The moving contact of a small knife switch, 100,000 a year. It swings with a plastic lever and bridges two jaws inside a battery holder.

Take the lever's hinge as origin, x toward the holder, z up. The lever's heel ends at x = 2.75 and can house up to 2 mm of the contact's length between z = -2.6 and 0. It must not pull out. The holder's wall stands from x = 3 to 4.4, with a slot 1.6 wide from z = -5.6 to 0.2.

Behind the wall are a rigid flat jaw and a spring leaf, whose nose is at z = -0.8 and covers x = 4.8 to 6.8. Their free gap is 0.55; opened to 1 mm, the leaf presses with 1.1 N. The contact rises into the jaws to close and swings down and out through the slot to open. It carries 0.53 A and slides every time.

The leaf needs a 1 mm gap for its force, so the blade is 1 mm sheet. Brass conducts well and blanks cleanly in one stroke; tumbling rounds the edges that slide, and nickel plating protects the contact faces.

It is a flat bar, 2 high, centred at z = -1.1 so that the leaf's nose lands on its side when closed. It reaches x = 6, which gives about 1.2 mm of overlap with the leaf. Sideways, 1.1 N on this short length stresses it by less than 20 MPa.

The root starts at x = 1.1 and narrows to 1.4 before the heel's face, so plastic around it forms a dovetail and it can't slide out.

The tail's lower corner has a 1 mm radius. That cuts its sweep from 6.4 to 6.1, so it passes the slot's lower end with 0.3 to spare. The upper corner, which meets the leaf first, has 0.5.

The part in CadQuery (millimetres):

```python
"""Switch blade."""

import cadquery as cq

PLATE_FILLET = 0.3
HEEL_BACK = 2.75
BLADE_T = 1
BLADE_H = 2
BLADE_DROP = 1.1
BLADE_NECK = 1.4
BLADE_FROM = 1.1
BLADE_TO = 6


def rounded_outline(corners):
    """A face from corners (x, y) or (x, y, radius)."""
    points = [corner[:2] for corner in corners]
    outline = cq.Sketch().polygon(points + points[:1])
    for x, y, radius in (corner for corner in corners if len(corner) == 3):
        outline = outline.reset().vertices(cq.selectors.NearestToPointSelector((x, y, 0))).fillet(radius)
    return outline.reset()


def blade_outline():
    """Its dovetailed tang is moulded into the lever's heel; its tail reaches through the holder's wall and rises between the jaws."""
    def edge(side, tip_r):
        neck, z = side * BLADE_NECK / 2 - BLADE_DROP, side * BLADE_H / 2 - BLADE_DROP
        return [(BLADE_FROM, z, PLATE_FILLET), (HEEL_BACK - BLADE_T / 2, neck, PLATE_FILLET), (HEEL_BACK, z), (BLADE_TO, z, tip_r)]

    return edge(-1, BLADE_H / 2) + edge(1, BLADE_T / 2)[::-1]


blade = (
    cq.Workplane("XZ")
    .placeSketch(rounded_outline(blade_outline()))
    .extrude(BLADE_T / 2, both=True)
)

result = blade
```
